Behind the front sheet of a vacuum oven, a frame round the chamber's mouth must tie chamber and cabinet together. Take the mouth's centre as datum. The chamber is a welded shell, 656 × 908 outside with 28 mm corners. A rim ring, 680 × 932, closes its front, and the ring's back is 9.5 mm behind the cabinet's front face. Ten M6 screws come through the cabinet sheet and 8 mm insulating strips at x 0, ±175 and ±350, z ±501. They reach 6 mm past the strips, whose backs also lie at 9.5. The first stiffener on the shell begins at 125.5. Under vacuum the air pushes the mouth's edges inward with about 8 N per mm, at up to 250 °C. The yearly need is 150.

The frame is welded to a stainless chamber and heats with it, so it is 304 too. One plate, laser cut, has no joints at the corners.

It is 6 mm thick, which gives the M6 screws all the thread they can reach. Outside it measures 740 × 1040, so the screws keep 20 mm to the sides and 19 mm to the top and bottom edges.

The window is 659 × 911. It slides over the shell with 1.5 mm all round, as a welded shell is never quite true. It still laps 10.5 mm behind the rim ring, where the weld goes.

Against the inward push the plate stands on edge, 40.5 mm deep at the sides and 64.5 above and below, and works together with the rim. I do not settle the stress at mid-height by hand; it belongs in the chamber's hot proof test. The threads are tapped after welding.

The part in CadQuery (millimetres):

```python
"""Chamber flange, laid flat: x runs across the mouth, y is the brief's z (up), and z runs forward from the plate's back face."""

import cadquery as cq

SIDES = (-1, 1)
ROOM_W = 650
ROOM_H = 902
ROOM_R = 25
WALL = 3
FLANGE_T = 6
FLANGE_W = 740
FLANGE_H = 1040
FLANGE_PLAY = 1.5
SURROUND_SCREW_X, SURROUND_SCREW_Z = [175 * k for k in range(-2, 3)], 501


def plate(w, h, t, radius=2):
    return cq.Workplane("XY").rect(w, h).extrude(t).edges("|Z").fillet(radius)


def mouth(offset):
    """The chamber's inner outline, grown by an offset, as a cutter through the flange."""
    return plate(ROOM_W + 2 * offset, ROOM_H + 2 * offset, FLANGE_T, ROOM_R + offset)


flange = (
    plate(FLANGE_W, FLANGE_H, FLANGE_T, 10)
    .cut(mouth(WALL + FLANGE_PLAY))
    .faces(">Z")
    .workplane(origin=(0, 0, FLANGE_T))
    .pushPoints([(x, s * SURROUND_SCREW_Z) for x in SURROUND_SCREW_X for s in SIDES])
    .hole(6)  # M6
)

result = flange
```
